- A robot's head and yoke turn on this part, 80 degrees each way; 50 a year, indoors.
- Datum: the yoke's flat underside, measured downward in mm.
- Yoke: 6 mm plate, 34.2 centring hole, four M5 screws on a 52 circle.
- Two ball bearings, 40 x 52 x 7: at 56 to 63 and 89 to 96. A spacer lies between their inner rings.
- Belt pulley, bore 40, at 32 to 51, with a 5 mm spacer below it.
- An M40 x 1 locknut, 8 high, clamps the whole stack from below.
- Two cables, 3.5 and 3 thick, pass up the middle and twist as the head turns. Their plugs fit through a 13.8 hole.
- Loads: 60 N sideways, 220 above the datum; 2.5 N m from the belt.

The cables want the middle, so the spindle is a tube with a 28 mm bore. One plug passes easily beside the other lead, and both can twist freely. The 40 mm bearings then leave a 6 mm wall.

Strength is no issue. At the upper bearing the push makes 60 x 0.28 = 17 N m, and the tube's 4,775 mm³ turn that into 3.5 MPa. Aluminium is enough, and it keeps the neck light.

A 44 mm shoulder 32 mm down is the one stop for the stack. Pulley, spacers and both inner rings are clamped against it by the nut, so no other shoulder is needed. The thread starts behind a 2 mm relief that begins just inside the lower bearing, so the nut reaches the ring.

Journal, thread and bore are turned in one chucking, so they run true. The top flange is 64 by 8 mm, tapped M5 right through, with a 33.9 mm spigot, 4 mm high, to centre the yoke.

The model, in build123d:

```python
"""Pan spindle."""

from functools import cache
from math import cos, radians, sin
from build123d import *

PLATE_T = 6
NECK_PLATE_Z = 1126
NECK_TOP = NECK_PLATE_Z + PLATE_T
HOUSING_H = 48
PAN_SEAT = 40
BELT_Z = 1185
BELT_W = 9
CORE_Z = 1236
CORE_PCD = 52
UP = (0, 0, 1)
HANGING = (Align.CENTER, Align.CENTER, Align.MAX)
CUT = Mode.SUBTRACT
SIDE = Plane.XZ  # sketches in x and z


def ring(diameter, count, start=0):
    return [(diameter / 2 * cos(radians(start + 360 * k / count)), diameter / 2 * sin(radians(start + 360 * k / count))) for k in range(count)]


def facing(point, way=UP):
    """A place whose z points that way."""
    return Plane(point, z_dir=way).location


def on(points, z, way=UP):
    return [facing((p[0], p[1], z), way) for p in points]


def section(*points):
    """Half the section of a round piece about z: (diameter, z) or (diameter, z, chamfer)."""
    with BuildSketch(SIDE) as shape:
        Polygon(*[(p[0] / 2, p[1]) for p in points], align=None)
        for p in points:
            if len(p) > 2:
                chamfer(vertices().sort_by_distance((p[0] / 2, p[1]))[0], p[2])
    return shape.sketch


def bore(diameter, depth, places):
    """Holes in the part at hand, down from each place."""
    with Locations(*places):
        Cylinder(diameter / 2, depth, align=HANGING, mode=CUT)


HOUSING_TOP = NECK_TOP + HOUSING_H
SEAT_FLOOR = HOUSING_TOP - PAN_SEAT
PULLEY_H = BELT_W + 10
SPINDLE_END, SPINDLE_THREAD = SEAT_FLOOR - 10 - CORE_Z, SEAT_FLOOR + 1 - CORE_Z


@cache
def make_pan_spindle():
    """Hollow for the head's two cables. z = 0 on the yoke's flat underside and z points up, so depths below it are negative. M40 x 1 for the locknut, with a relief."""
    shoulder = BELT_Z + PULLEY_H - CORE_Z
    with BuildPart() as part:
        revolve(section((28, 4, 0.5), (33.9, 4, 0.5), (33.9, 0), (64, 0, 0.5), (64, -8, 0.5), (44, -8), (44, shoulder), (40, shoulder), (40, SPINDLE_THREAD), (38.4, SPINDLE_THREAD),
                        (38.4, SPINDLE_THREAD - 2), (40, SPINDLE_THREAD - 2), (40, SPINDLE_END, 0.8), (28, SPINDLE_END, 0.5)), Axis.Z)
        bore(5, 8, on(ring(CORE_PCD, 4, 45), 0))
    return part.part


result = make_pan_spindle()
```
